An animatronic animal has a welded torso frame. Two of these members run lengthwise in it and join the shoulder bar to the hip bar.

- Both bars are 40 mm square tube at the same height; their facing sides are 970 mm apart.
- The two members lie 200 mm apart, centre to centre.
- Straps cross on top, level with the tops of the bars, and a 25 mm square upright stands there 340 mm from the front end. Thin rods cross underneath, level with their undersides.
- A cross tube is welded to the inner side 240 mm from the front end. Through it the overhanging head pulls each member upward with 560 N; allow double for jerks.
- It sits inside the hide, where damp can reach it.
- The whole figure is carried by hand, so mass counts.
- 40 a year.

The neighbours set the outside: 970 mm long with square ends, and 40 mm high so that straps and rods lie flat above and below. What remains open is the wall.

With 1,120 N at 240 mm from one end, and the ends taken as free to turn, the bending moment is 1,120 × 0.24 × 0.73 / 0.97 = 202 Nm. A 40 × 40 mm tube with a 1.5 mm wall then sees about 74 MPa, a third of the yield of mild steel S235. A 2 mm wall would add about half a kilogram to each for nothing.

Square tube gives flat faces to weld to on all four sides, and two saw cuts finish it. It has no holes; everything that meets it is welded on. Paint goes on after welding, when the joints can be covered too.

The part in CadQuery (millimetres):

```python
"""Lower rail."""

import cadquery as cq

FRAME_TUBE = (40, 2)
RAIL_TUBE = (FRAME_TUBE[0], 1.5)  # thinner, for the lower rails and the upper frame
SHOULDER_X, HIP_X = -440, -1450

(side, wall), length = RAIL_TUBE, SHOULDER_X - HIP_X - FRAME_TUBE[0]

bore = (
    cq.Workplane("YZ")
    .rect(side - 2 * wall, side - 2 * wall)
    .extrude(length)
    .edges("|X")
    .fillet(wall)
)
tube = (
    cq.Workplane("YZ")
    .rect(side, side)
    .extrude(length)
    .edges("|X")
    .fillet(2 * wall)
    .cut(bore)
)

result = tube
```
